Once per turn of a pipette's units wheel, this pinion passes a carry to the tens wheel, and in between it must keep the tens wheel from moving. It turns on a 1.5 mm steel pin between a plate at height 0 and a ring at 11.6 mm, 8.4 mm from the axis of both acetal wheels, and a pillar leaves it 3.1 mm of radius. The tens wheel has a drum of 6.7 mm radius up to 4 mm, can rise by 0.15 mm, and has 20 teeth of module 0.6 and 25° pressure angle from 4 to 5.05 mm, with a tip radius of 6.5 mm; the units wheel has two matching teeth from 5.2 to 7.3 mm, a plain rim of 6.45 mm radius from 6.25 to 7.3 mm, open only between those teeth, and a 6.7 mm drum above. Each carry is a quarter turn under light load; plan for making 50,000 pinions a year.

Two carry teeth push the pinion on by two teeth, and that must be a quarter turn, so it has eight. PA6 suits the acetal wheels better than acetal on acetal would.

- **Lock:** every second tooth is longer and reaches beside the units wheel's rim. Two of these four straddle the rim, and the pinion can rock by only about 2° until the rim's gap comes round.
- **Heights:** all teeth start at 4.15 mm, where the tens drum ends at its highest. The short ones end at 6 mm and the long ones at 7.05 mm. The pinion has 0.25 mm of end play, which at most brings them level with the undersides of rim and drum.
- **Hub:** 3.1 mm across, it passes both drums with 0.15 mm to spare. At 11.35 mm long it holds the teeth at their level without spacers.
- **Bore:** 1.58 mm at its narrowest, just under the teeth, where two core pins meet. It widens toward both ends for draft.

The model, in OpenSCAD:

```openscad
// Carry pinion.

$fn = 96;

DRAFT = 0.6;
SLOPE = tan(DRAFT);
MODULE = 0.6;
PINION_TEETH = 8;
PRESSURE = 25;
BACKLASH = 0.12;
PINION_TIP = 2.9;
PINION_ANGLE = 36;
AXLE_D = 1.5;
TENS_Z = 47.2;
UNITS_Z = 52.4;
DRUM_H = 4;
LAYER = 1.05;
PINION_FOOT = DRUM_H + 0.15;
END_PLAY = 0.25;
CLICK_GAP = 0.3;
CLICK_Z = UNITS_Z + 2 * LAYER + DRUM_H + CLICK_GAP;
eps = 0.01;

// The centre of the circle through three points
function centre(a, b, c) =
    let (u = b - a, v = c - a, uu = u * u, vv = v * v)
    a + [v.y * uu - u.y * vv, u.x * vv - v.x * uu] / (2 * cross(u, v));

// Points on the arc from a through b to c, for an arc that bulges towards +y
function arc(a, b, c, steps = 12) =
    let (
        m = centre(a, b, c),
        r = norm(a - m),
        from = atan2(a.y - m.y, a.x - m.x),
        to = atan2(c.y - m.y, c.x - m.x)
    )
    [for (i = [0:steps]) let (t = from + (to - from) * i / steps) m + r * [cos(t), sin(t)]];

// The involute's polar angle at radius r, in degrees
function involute(r, base) =
    let (a = acos(min(base / r, 1))) tan(a) * 180 / PI - a;

function root_radius(teeth) = MODULE * (teeth / 2 - 1.1);

// One stub involute tooth on the x axis, drawn in to its wheel's hub
module tooth(teeth, tip) {
    pitch = MODULE * teeth / 2;
    base = pitch * cos(PRESSURE);
    root = pitch - 1.1 * MODULE;
    half = 90 / teeth - BACKLASH / (4 * pitch) * 180 / PI + involute(pitch, base);
    p = [for (r = [root - 0.2, base, (base + tip) / 2, tip])
        let (a = half - involute(r, base)) r * [cos(a), sin(a)]];
    flank = concat([p[0]], arc(p[1], p[2], p[3]));
    polygon(concat(
        [for (q = flank) [q.x, -q.y]],
        [for (i = [len(flank) - 1:-1:0]) flank[i]]
    ));
}

module toothed_layer(count, start, height) {
    linear_extrude(height)
        union() {
            circle(root_radius(PINION_TEETH));
            for (i = [0:count - 1])
                rotate(PINION_ANGLE + start + i * 360 / count)
                    tooth(PINION_TEETH, PINION_TIP);
        }
}

// Every second tooth is long, and rides on the units wheel's rim
foot = PINION_FOOT;
h = CLICK_Z - TENS_Z - END_PLAY;
bore = AXLE_D / 2 + 0.04;

difference() {
    union() {
        cylinder(r = 1.55, h = h);
        for (layer = [[PINION_TEETH, 0, LAYER], [PINION_TEETH / 2, 360 / PINION_TEETH, 2 * LAYER]])
            translate([0, 0, foot])
                toothed_layer(layer[0], layer[1], UNITS_Z + layer[2] - END_PLAY - TENS_Z - foot);
    }
    rotate_extrude()
        polygon([
            [0, -eps],
            [bore + (foot + eps) * SLOPE, -eps],
            [bore, foot],
            [bore + (h + eps - foot) * SLOPE, h + eps],
            [0, h + eps]
        ]);
}
```
